A balance holds its load with a coil that hangs from a lever into a magnet. You are designing the body that carries the winding.

Measure heights from the magnet pot's inner floor, on its axis.
- The lever's flat underside is at 23 mm. Two M2.5 screws come down through it, 12 mm apart along the lever, and end at 19 mm.
- The pole plate inside the coil is 45 mm across, from 12 to 18 mm. The pot's bore round the coil is 54 mm, and its rim is at 18 mm.
- The fixed cell block lies over the coil, with its underside also at 23 mm. The lever runs in a channel through it, 22 mm wide.
- The winding has 545 turns of 0.2 mm enamelled wire and should lie round the pole plate.

The coil pulls with 5.2 N at most and gives off 0.7 W. It moves 0.25 mm up and down and must never rub. Only non-magnetic material may be used. The yearly need is 4,000.

Aluminium 6061-T6 is light and non-magnetic and leads the coil's 0.7 W away. As a closed ring in the field it also damps the lever.

The gap is shared out evenly. A 46 mm bore clears the pole plate by 0.5 mm, and 53 mm outside clears the pot by the same. In between, a 0.8 mm tube leaves a groove 2.7 mm deep and 10 mm high, from 9.5 to 19.5 mm, which overlaps the plate at both ends. The copper, 545 x 0.0314 = 17 mm², fills 63 % of it, which is practical for round wire.

A 1 mm rim closes the groove below, and the roof above. The roof's inside is at 19 mm, 1 mm over the plate and level with the screws' ends. A 20 mm boss seats on the lever and gives the threads 4 mm. It keeps the roof 1.5 mm under the cell block, and clears the channel's walls by 1 mm.

It is turned: the groove while the bar is solid, then the bore, so that the thin tube is never squeezed.

CAD program (OpenSCAD, mm):

```openscad
// Coil former.

$fn = 96;

PIVOT_Z = 23;
COIL_SCREW_PITCH = 12;
FORMER_BORE = 46;
FORMER_WALL = 0.8;
FORMER_RIM = 1;
COIL_D = 53;
COIL_Z = [9.5, 19.5];
FORMER_BOSS = 20;
FORMER_CEILING = 19;
FORMER_ROOF = 21.5;

eps = 0.01;

bore = FORMER_BORE / 2;
tube = FORMER_BORE / 2 + FORMER_WALL;
r = COIL_D / 2;
low = COIL_Z[0];
high = COIL_Z[1];

module rod(d, z0, z1) {
    translate([0, 0, z0])
        cylinder(d = d, h = z1 - z0);
}

// A piece revolved about z from points (r, z).
module turned(profile) {
    rotate_extrude()
        polygon(profile);
}

module former() {
    difference() {
        turned([
            [0, FORMER_CEILING], [bore, FORMER_CEILING],
            [bore, low - FORMER_RIM], [r, low - FORMER_RIM],
            [r, low], [tube, low], [tube, high], [r, high],
            [r, FORMER_ROOF], [FORMER_BOSS / 2, FORMER_ROOF],
            [FORMER_BOSS / 2, PIVOT_Z], [0, PIVOT_Z]
        ]);
        for (y = [-1, 1] * COIL_SCREW_PITCH / 2)
            translate([0, y, 0])
                rod(2.5, FORMER_CEILING - eps, PIVOT_Z + eps);
    }
}

former();
```
